A hydraulic motor's output shaft also has to time its oil. Measure z rearward from the mounting face, in millimetres.

- Hub ahead: DIN 5482 spline 17 x 14, at least 13 of full depth; tip no further than z -40.
- Seals run on a 17 diameter, the dust lip from z -6.7, the pressure lip at z 5.7.
- Needle thrust cage, z 13.5 to 15.5, bore 17.1, needles from radius 9.8 to 13.6; it takes 3.2 kN and needs oil.
- Bore of 30 behind it, up to a plate at z 55. Supply and return open into it near z 29 and 45, five windows 5.8 wide at z 37. Each turn must connect every window four times to each.
- Coupling shaft inside: twelve teeth, module 1, 25°, tips 14.6, crown 4 wide at z 23.8; its 5 mm nose reaches z 9.4, and it tilts 3.8°. A rotor with four lobes turns it, one tooth gap in line with each lobe; those four gaps must lie midway between a supply and a return slot of the shaft.
- 15 N m; 1,600 N sideways at z -20, at 1,950 rpm.

Seal land, journals and splines all need hard surfaces over a tough core, so I use 16MnCr5, forged to its stepped shape, machined, case hardened and ground.

The rear part is a hollow spool of 29.98 mm. Two ring grooves, 4 mm wide, lie at z 29 and 45. Eight slots, 5.8 mm wide, branch from them in turn, four to each, and meet the windows. Journals stay whole outside the grooves. The spool ends 0.15 mm short of the plate.

The side load bends the shaft with 57 N m at the thrust shoulder, or 151 MPa on a 16 mm section with an 8 mm pocket. The relief there has R 1 fillets and a 30 degree run-out. A 1.5 mm oil hole to the thrust cage is kept out of it.

The inner spline is 6.5 mm long, with a 2 mm undercut ahead for the broach. The pocket beyond takes the coupling's nose. The outer spline has 14.4 mm of full depth behind its tip chamfer.

The part in CadQuery (millimetres):

```python
"""Output shaft. Spline, seal land and hollow valve spool in one piece; z = 0 lies in the mounting face."""

from math import acos, asin, cos, degrees, hypot, radians, sin, sqrt, tan
import cadquery as cq

HOUSING_L = 55
PLATE_T = 5
GEAR_W = 3.5
GEAR_Z = HOUSING_L + PLATE_T
LEAD_IN = 0.4  # at the spool's ends and the mouth of its bore
DRILL_POINT = 118
SHAFT_SEAL = (17, 28, 5.5)
RACE = (18, 29.98, 5.5)  # thick enough to stay flat under the needles; the bore centres it clear of the shaft
CAGE = (17.1, 29.7, 2)  # AXK 1730, guided at its rim by the honed bore
SEAL_Z = 2.2
SEAL_FREE = 0.3  # between seal and race
RACE_Z = SEAL_Z + SHAFT_SEAL[2] + SEAL_FREE  # a shoulder of the housing, which takes all the shaft's thrust
CAGE_Z = RACE_Z + RACE[2]
SHOULDER_Z = CAGE_Z + CAGE[2]
SHAFT_OUT = 35.2
SHAFT_D = 16.5
TIP_CHAMFER = 0.6
LAND_D = SHAFT_SEAL[0]
LAND_RAMP = (-7.2, -6.7)
LAND_RELIEF = (0.5, 2.5)  # deep, wide; it sinks the shoulder's fillet clear of the needle cage
RELIEF_FILLET, RELIEF_SLOPE = 1, 30  # ground round, since a side load bends the shaft to and fro there at each turn
CENTRE_D = 4  # 60 degree centre hole
SPLINE = dict(module=1.6, teeth=9, pressure_angle=30, thickness=3.22, root_d=13.5)  # the teeth are 0.1 thinner than the spaces of an A17 x 14 hub
SPLINE_FILLET = 0.8
SPLINE_L = 15
RUN_OUT_R = 9
BORE_D = 30
SPOOL_D = BORE_D - 0.02
END_FLOAT = 0.15
SPOOL_END_Z = HOUSING_L - END_FLOAT
GROOVE_Z = (29, 45)  # middles of the ring grooves for ports A and B; journals of 11 and 7.5 are left outside them
GROOVE_W, GROOVE_D = 4, 23.5
WINDOW_Z = sum(GROOVE_Z) / 2
WINDOW_D = 5.8  # windows and slots have one width
SLOT_FLOOR_R = 12.5
SLOT_END_R = 8
SLOT_PAST = 4  # how far a slot runs past the middle of the windows
OIL_HOLE_D, OIL_HOLE_Z = 1.5, RACE_Z + RACE[2] / 2  # from the hollow spool through the race's bore to the needle cage, clear of the relief
ROTOR_LOBES = 4
ECCENTRICITY = 2.5
ROTOR_ANGLE = 90  # where the rotor stands in its orbit, one lobe deep in a chamber
SLOT_PITCH = 360 / ROTOR_LOBES
SLOT_ANGLES = (ROTOR_ANGLE - SLOT_PITCH / 4, ROTOR_ANGLE + SLOT_PITCH / 4)
TIMING_NOTCH_D = 3  # marks, in the spool's mouth, the land between a slot of A and a slot of B; in sight through the plate behind
INNER = dict(module=1, teeth=12, pressure_angle=25, thickness=2.1, minor_d=12.2, major_d=15)
BACKLASH = 0.1  # of the inner spline, whose teeth are 1 thick at their tips; the coupling's tilt takes up 0.04 of it
INNER_Z = (21, 27.5)  # in the output shaft
UNDERCUT_D, UNDERCUT_W = 15.5, 2  # the broach runs out into it, and its chips fall free
UNDERCUT_Z = INNER_Z[0] - UNDERCUT_W
HOLLOW_D = 15.5  # of the spool
POCKET_D = 8  # for the cardan's nose
CARDAN_L = 54
CARDAN_SPAN = 38  # from crown to crown
CARDAN_TAIL = 1.55
NOSE_FLOAT = 0.12  # the ball of the nose stops on the floor of its pocket
NOSE_CENTRE_D = 1.6
CARDAN_NOSE = CARDAN_L - CARDAN_SPAN - CARDAN_TAIL
NOSE_BALL_R = hypot(CARDAN_NOSE, NOSE_CENTRE_D / 2)
CARDAN_TILT = degrees(asin(ECCENTRICITY / CARDAN_SPAN))
CARDAN_Z = GEAR_Z + GEAR_W / 2 - CARDAN_SPAN * cos(radians(CARDAN_TILT))
POCKET_Z = round(CARDAN_Z - NOSE_BALL_R - NOSE_FLOAT, 2)


def polar(r, angle, z=None):
    x, y = r * cos(radians(angle)), r * sin(radians(angle))
    return (x, y) if z is None else (x, y, z)


def point_length(d, angle=DRILL_POINT):
    """Height of the cone that a drill leaves."""
    return d / 2 / tan(radians(angle / 2))


def base_radius(toothing):
    return toothing["module"] * toothing["teeth"] / 2 * cos(radians(toothing["pressure_angle"]))


def tooth_half_angle(r, toothing, backlash=0):
    """Half the angle that an involute tooth, widened by the backlash, covers at radius r."""
    alpha, at_r = radians(toothing["pressure_angle"]), acos(min(base_radius(toothing) / r, 1))
    on_pitch = (toothing["thickness"] + backlash) / (toothing["module"] * toothing["teeth"])
    return degrees(on_pitch + tan(alpha) - alpha - tan(at_r) + at_r)


def toothed_arcs(root_r, tip_r, backlash=0):
    """The cardan's toothing as arcs of three points, four to a tooth; a gap lies on +X."""
    flank = [(r, tooth_half_angle(r, INNER, backlash)) for r in (root_r, (root_r + tip_r) / 2, tip_r)]
    pitch, arcs = 360 / INNER["teeth"], []
    for middle in ((k + 0.5) * pitch for k in range(INNER["teeth"])):
        rise = [polar(r, middle - a) for r, a in flank]
        fall = [polar(r, middle + a) for r, a in reversed(flank)]
        root = [polar(root_r, middle + a) for a in (flank[0][1], pitch / 2, pitch - flank[0][1])]
        arcs += [rise, [rise[-1], polar(tip_r, middle), fall[0]], fall, root]
    return arcs


def inner_spline(z):
    arcs = toothed_arcs(INNER["minor_d"] / 2, INNER["major_d"] / 2, BACKLASH)
    outline = cq.Workplane("XY", origin=(0, 0, z)).moveTo(*arcs[0][0])
    for _, middle, end in arcs:
        outline = outline.threePointArc(middle, end)
    return outline.close()


def ring(inner_r, outer_r, z, width):
    """A turned groove."""
    return cq.Workplane("XY", origin=(0, 0, z)).circle(outer_r).circle(inner_r).extrude(width)


RELIEF_Z = SHOULDER_Z - LAND_RELIEF[1]
RELIEF_FLOOR = [(LAND_D / 2 - LAND_RELIEF[0], z) for z in (RELIEF_Z + LAND_RELIEF[0] / tan(radians(RELIEF_SLOPE)), SHOULDER_Z)]
SHAFT_FRONT = [
    (SHAFT_D / 2 - TIP_CHAMFER, -SHAFT_OUT),
    (SHAFT_D / 2, TIP_CHAMFER - SHAFT_OUT),
    (SHAFT_D / 2, LAND_RAMP[0]),
    (LAND_D / 2, LAND_RAMP[1]),
    (LAND_D / 2, RELIEF_Z),
    *RELIEF_FLOOR,
    (SPOOL_D / 2 - LEAD_IN, SHOULDER_Z),
    (SPOOL_D / 2, SHOULDER_Z + LEAD_IN),
    (SPOOL_D / 2, SPOOL_END_Z - LEAD_IN),
    (SPOOL_D / 2 - LEAD_IN, SPOOL_END_Z),
]
SHAFT_HOLLOW = [
    (HOLLOW_D / 2 + LEAD_IN, SPOOL_END_Z),
    (HOLLOW_D / 2, SPOOL_END_Z - LEAD_IN),
    (HOLLOW_D / 2, INNER_Z[1] + point_length(HOLLOW_D - INNER["minor_d"])),
    (INNER["minor_d"] / 2, INNER_Z[1]),
    (INNER["minor_d"] / 2, INNER_Z[0]),
    (UNDERCUT_D / 2, INNER_Z[0]),
    (UNDERCUT_D / 2, UNDERCUT_Z),
    (INNER["minor_d"] / 2, UNDERCUT_Z),
    (POCKET_D / 2, UNDERCUT_Z - point_length(INNER["minor_d"] - POCKET_D)),
    (POCKET_D / 2, POCKET_Z),
    (0, POCKET_Z),
]
SHAFT_CENTRE = [(0, point_length(CENTRE_D, 60) - SHAFT_OUT), (CENTRE_D / 2, -SHAFT_OUT)]
SHAFT_TURN = SLOT_ANGLES[0]  # the shaft's own +X is a slot of A
SPLINE_GAP_ANGLE = (180 + 180 / SPLINE["teeth"] - SHAFT_TURN) % (360 / SPLINE["teeth"])
TIMING_ANGLE = ROTOR_ANGLE - SHAFT_TURN
INNER_ANGLE = TIMING_ANGLE % (360 / INNER["teeth"])


def spline_gap():
    """The section of one gap of the outer spline, on +X, drawn a little past the tips."""
    root_r, tip_r = SPLINE["root_d"] / 2, SHAFT_D / 2 + 0.2
    flank = [polar(r, 180 / SPLINE["teeth"] - tooth_half_angle(r, SPLINE)) for r in (root_r, (root_r + tip_r) / 2, tip_r)]
    other = [(x, -y) for x, y in flank]
    corners = [(tip_r + 1, flank[-1][1]), (tip_r + 1, other[-1][1])]
    return (
        cq.Sketch()
        .arc(*flank)
        .segment(flank[-1], corners[0])
        .segment(corners[0], corners[1])
        .segment(corners[1], other[-1])
        .arc(*reversed(other))
        .segment(other[0], flank[0])
        .assemble()
        .vertices("<X")
        .fillet(SPLINE_FILLET)
        .reset()
    )


def slot_ends(side):
    """Where the two round ends of a valve slot have their centres; side 0 branches from groove A, 1 from B. It leaves the journal whole."""
    way = (1, -1)[side]
    run_out = sqrt(SLOT_END_R**2 - (SLOT_END_R + SLOT_FLOOR_R - BORE_D / 2) ** 2)
    return round(GROOVE_Z[side] + way * (run_out - GROOVE_W / 2), 1), round(WINDOW_Z + way * (SLOT_PAST - run_out), 1)


gap_plane = cq.Workplane("XY", origin=(0, 0, SPLINE_L - SHAFT_OUT))
run_out_x = SPLINE["root_d"] / 2 + RUN_OUT_R
groove = (
    gap_plane.placeSketch(spline_gap())
    .extrude(-(SPLINE_L + 1))
    .union(gap_plane.placeSketch(spline_gap()).revolve(60, (run_out_x, 0, 0), (run_out_x, 1, 0)))
)

relief_start, relief_end = [cq.selectors.NearestToPointSelector((*corner, 0)) for corner in RELIEF_FLOOR]
section = (
    cq.Sketch()
    .polygon([*SHAFT_FRONT, *SHAFT_HOLLOW, *SHAFT_CENTRE, SHAFT_FRONT[0]])
    .vertices(relief_start + relief_end)
    .fillet(RELIEF_FILLET)
    .reset()
)
shaft = cq.Workplane("XZ").placeSketch(section).revolve(360, (0, 0, 0), (0, 1, 0))

for k in range(SPLINE["teeth"]):
    shaft = shaft.cut(groove.rotate((0, 0, 0), (0, 0, 1), SPLINE_GAP_ANGLE + k * 360 / SPLINE["teeth"]))

for side, z in enumerate(GROOVE_Z):
    shaft = shaft.cut(ring(GROOVE_D / 2, BORE_D, z - GROOVE_W / 2, GROOVE_W))
    ends = slot_ends(side)
    slot = (
        cq.Workplane("XZ")
        .center(SLOT_FLOOR_R + SLOT_END_R, sum(ends) / 2)
        .slot2D(abs(ends[1] - ends[0]) + 2 * SLOT_END_R, 2 * SLOT_END_R, 90)
        .extrude(WINDOW_D / 2, both=True)
    )
    for k in range(ROTOR_LOBES):
        shaft = shaft.cut(slot.rotate((0, 0, 0), (0, 0, 1), SLOT_ANGLES[side] - SHAFT_TURN + k * SLOT_PITCH))

shaft = shaft.cut(inner_spline(INNER_Z[0]).extrude(HOUSING_L / 2).rotate((0, 0, 0), (0, 0, 1), INNER_ANGLE))

oil_hole = cq.Workplane("XZ", origin=(0, LAND_D / 2 + 1, OIL_HOLE_Z)).circle(OIL_HOLE_D / 2).extrude(LAND_D / 2)
timing_notch = cq.Solid.makeCone(
    TIMING_NOTCH_D / 2,
    0,
    TIMING_NOTCH_D / 2,
    cq.Vector(*polar(HOLLOW_D / 2, TIMING_ANGLE, SPOOL_END_Z)),
    cq.Vector(0, 0, -1),
)
shaft = shaft.cut(oil_hole).cut(cq.Workplane(obj=timing_notch))

result = shaft
```
